Eight of these per mower, 8,000 a year, let the hood be bolted sideways to the body's walls. Each sits under the 1.5 mm hood sheet at its edge, which is 2 mm inside the wall's inner face, and presents a captive M6 thread 13 mm below the hood's outer surface; the captive nut needs a 9.2 mm hole and has a 13 mm head, 1.5 mm thick, towards the wall. Ledges carry the hood's weight, so the lug only holds it down and in, but at the rear pair a ledge's end face lies 10.5 mm ahead of the bolt's axis and must stop the hood sliding forward, and another pair sits where the hood curves at a 500 mm radius.

The thread has to face sideways while the hood lies flat, which makes this an angle. I cut and fold it from 1.5 mm DC01, the same gauge as the hood, so the two spot-weld evenly.

The foot is 22 mm long and the leg 24 mm deep. The hole sits 11.5 mm below the foot's upper face, where the nut's head clears the bend by about 2 mm and nearly 8 mm of metal remains below. The nut's head leaves 0.5 mm to the wall, which the bolt draws in.

A width of 20 mm serves two ends. At the rear it leaves 0.5 mm to the ledge, so the lug drops in behind it and acts as the stop. On the curve it leaves a gap of only 0.1 mm. The leg's lower corners are rounded to 6 mm.

The part in FreeCAD (millimetres):

```python
"""Hood lug. An angle: its foot lies under z = 0, the leg's outer face on y = 0."""

import math
import FreeCAD as App
import Part
from FreeCAD import Vector

HOOD_T = 1.5
SKIN_BOLT_IN, LIP_DEPTH, LUG_W, LUG_FOOT = 13, 24, 20, 22  # the first is the bolt axis's depth under the hood's outer surface
RIVET_NUT_HOLE = 9.2


def folded(width, leg, foot, thickness):
    """A folded angle, centred on x = 0. The inside radius is one thickness."""
    x = -width / 2
    bend = 2 * thickness

    def point(y, z):
        return Vector(x, y, z)

    def middle(radius):
        offset = radius * math.sqrt(0.5) - bend
        return point(offset, offset)

    edges = [
        Part.LineSegment(point(0, -leg), point(0, -bend)),
        Part.Arc(point(0, -bend), middle(bend), point(-bend, 0)),
        Part.LineSegment(point(-bend, 0), point(-foot, 0)),
        Part.LineSegment(point(-foot, 0), point(-foot, -thickness)),
        Part.LineSegment(point(-foot, -thickness), point(-bend, -thickness)),
        Part.Arc(point(-bend, -thickness), middle(thickness), point(-thickness, -bend)),
        Part.LineSegment(point(-thickness, -bend), point(-thickness, -leg)),
        Part.LineSegment(point(-thickness, -leg), point(0, -leg)),
    ]
    section = Part.Face(Part.Wire([e.toShape() for e in edges]))
    return section.extrude(Vector(width, 0, 0))


lug = folded(LUG_W, LIP_DEPTH, LUG_FOOT, HOOD_T)
corners = [
    e for e in lug.Edges
    if abs(e.CenterOfMass.z + LIP_DEPTH) < 0.01 and abs(abs(e.CenterOfMass.x) - LUG_W / 2) < 0.01
]
lug = lug.makeFillet(6, corners)
lug = lug.cut(Part.makeCylinder(
    RIVET_NUT_HOLE / 2, HOOD_T + 2, Vector(0, 1, HOOD_T - SKIN_BOLT_IN), Vector(0, -1, 0)))

result = lug
Part.show(result)
```
